- Carries the printed marking on a small white network coupler; the print changes from customer to customer.
- Sits on the coupler's polycarbonate roof. The flat there is 13.4 mm wide and runs from 0.25 to 12.9 mm from the rear face, where the root of a moulded latch begins.
- At least 10 x 10 mm must be printable.
- Fingers brush over it when the coupler is released. Indoors, -10 to 60 °C.
- 500,000 a year, applied at the end of the line.

Because the print changes by customer, I keep it off the mould and put it on a separate film. White PET, 0.1 mm thick with its own adhesive, is cut on a steel-rule die.

At 12.6 x 11.5 mm it exceeds the 10 x 10 needed and stays within the flat's width: 0.4 remains on each side. The latch's root limits its length. Set 0.8 from the rear face, it ends at 12.3, 0.6 short of the root. Placing on the line strays by about 0.3 and the die adds about 0.1 at each end, so at worst 0.2 remains. A label 12.0 long would end only 0.1 short, and some would climb the root's radius and start to peel. The corners are rounded to 1.2 so that a passing finger finds no point to lift.

CAD program (OpenSCAD, mm):

```openscad
// Label. The origin is the middle of its adhesive side; +Y points to the coupler's rear face.

$fn = 96;

label_w = 12.6;
label_l = 11.5;  // ends 0.6 short of the latch's root
label_t = 0.1;
label_r = 1.2;

linear_extrude(height = label_t)
    offset(r = label_r)
        square([label_w - 2 * label_r, label_l - 2 * label_r], center = true);
```
